The vacuum chamber of a heat-loss gauge holds a 20 mm hot wire within 0.7 mm of its axis, 10.5 to 30.5 mm behind the flange face, and two 0.8 mm live pins 3.4 mm apart. All from that face: it mates with a KF16 port (ISO 2861: 30 mm flange, 3 mm rim, 15° back taper, recess 17.2 × 2.5); a carrier with an 11 mm bore and flats 10 apart is pressed on and stops against it at 19.5; a 1.2 mm fork with jaws 8.12 apart grips it at 27.0 to 28.2; a sensor shoe 3 mm wide bears 5 mm off the axis at 31.2 to 36.6; and at 38 the end takes a header of 9 mm diameter and 4.5 length, with a 1.9 mm peg 0.8 high, 3.1 off the axis. Gas pressure runs from high vacuum to 10 bar, at up to 70 °C, and the flange is baked at 80 °C; make 20,000 a year.

High vacuum calls for clean metal without joints, and nearly every surface is round, so the body is turned from 316L bar in one piece with its flange.

- **Bore:** 6 mm leaves 0.9 mm between pins and wall and about 2.3 mm round the wire. Bore and recess together hold about 1.5 cm³.
- **Outside:** the 12 mm neck steps to an 11 mm tube at 19.5 mm, which is the carrier's stop. Flats 10 mm apart key the carrier and seat the shoe. A plain 11 mm tube would have no bite in the carrier's 11 mm bore, so a straight knurl from 20.5 to 26.5 mm stands 0.2 mm over that bore, at 11.2 mm across its crests. It is rolled before the flats are milled, with 70 teeth at about 0.5 mm pitch, and both its ends are bevelled so that the carrier starts on it.
- **Groove:** 1.4 mm wide with an 8.2 mm root, which leaves 1.1 mm of wall.
- **Header seat:** 9 mm bore, 4.5 mm deep. A 2 mm keyway across its floor takes the peg and vents the gap round the header.
- **Strength:** the thinnest wall is 0.5 mm, between seat and flats. At 10 bar it carries 1.0 × 4.5 / 0.5 = 9 MPa.

The model, in CadQuery:

```python
"""Cell body. The flange's face is its origin."""

from math import radians, tan
import cadquery as cq

REBATE_Y = 61
FLANGE_Y, FLANGE_D, RIM_T, TAPER, RECESS_D, RECESS_L = 88, 30, 3, 15, 17.2, 2.5
NECK_D, NECK_R, EDGE = 12, 1.5, 0.3
ROOT_T = RIM_T + (FLANGE_D - NECK_D) / 2 * tan(radians(TAPER))
CELL_L, NECK_L, TUBE_D, BORE_D, LEAD_IN = 38, 19.5, 11, 6, 0.5
FLATS = 10  # key the tube in the carrier and seat the temperature sensor
GROOVE_D = 8.2
GROOVE_W = 1.4
KNURL_Y, KNURL_L, KNURL_RISE = 61.5, 6, 0.1  # straight knurl that bites into the carrier
KNURL_TEETH, KNURL_DEPTH = 70, 0.22
KNURL_D = TUBE_D + 2 * KNURL_RISE
KNURL_END = FLANGE_Y - KNURL_Y
HEADER_D = 9
HEADER_T = 3
WELD_LIP_L = 1.5
HEADER_L = WELD_LIP_L + HEADER_T
KEYWAY_W = 2
KEYWAY_L = 8.8
KEYWAY_H = 1
RETAINER_T = 1.2
GROOVE_Y = REBATE_Y - (RETAINER_T + GROOVE_W) / 2


def across(y):
    """A sketch plane square to the axis, facing the flange."""
    return cq.Workplane("ZX", origin=(0, y, 0))


def rounded(corners):
    """A face from corners (x, y, radius)."""
    points = [c[:2] for c in corners]
    face = cq.Sketch().polygon(points + points[:1])
    for x, y, radius in corners:
        if radius:
            face.vertices(cq.selectors.NearestToPointSelector((x, y, 0))).fillet(radius).reset()
    return face


section = [  # diameter, depth behind the face, radius
    (BORE_D, RECESS_L, 0), (RECESS_D, RECESS_L, 0.2), (RECESS_D, EDGE, 0), (RECESS_D + 2 * EDGE, 0, 0),
    (FLANGE_D - 2 * EDGE, 0, 0), (FLANGE_D, EDGE, 0), (FLANGE_D, RIM_T, EDGE),
    (NECK_D, ROOT_T, NECK_R), (NECK_D, NECK_L, 0), (TUBE_D, NECK_L, 0.2),
    (TUBE_D, KNURL_END - KNURL_L, 0), (KNURL_D, KNURL_END - KNURL_L + KNURL_RISE, 0),
    (KNURL_D, KNURL_END - KNURL_RISE, 0), (TUBE_D, KNURL_END, 0),
    (TUBE_D, CELL_L - LEAD_IN, 0), (TUBE_D - 2 * LEAD_IN, CELL_L, 0),
    (HEADER_D, CELL_L, 0), (HEADER_D, CELL_L - HEADER_L, 0.2), (BORE_D, CELL_L - HEADER_L, 0)]
cell = (
    cq.Workplane("XY")
    .placeSketch(rounded([(d / 2, -depth, r) for d, depth, r in section]))
    .revolve(360, (0, 0, 0), (0, 1, 0))
)
groove = across(GROOVE_Y - FLANGE_Y).circle(NECK_D / 2).circle(GROOVE_D / 2).extrude(GROOVE_W)
flats = (
    across(-CELL_L)
    .rarray((NECK_D + FLATS) / 2, 1, 2, 1)
    .rect((NECK_D - FLATS) / 2, NECK_D)
    .extrude(CELL_L - NECK_L)
)
# A keyway across the seat takes the header's key and vents the gap round the header
keyway = across(-CELL_L).slot2D(KEYWAY_L, KEYWAY_W).extrude(HEADER_L + KEYWAY_H)
# The knurl's valleys run out just past its crests
valleys = (
    across(KNURL_Y - FLANGE_Y - KNURL_RISE)
    .polarArray(KNURL_D / 2, 0, 360, KNURL_TEETH)
    .polygon(4, 2 * KNURL_DEPTH)
    .extrude(KNURL_L + 2 * KNURL_RISE)
)

result = cell.cut(groove).cut(flats).cut(keyway).cut(valleys)
```
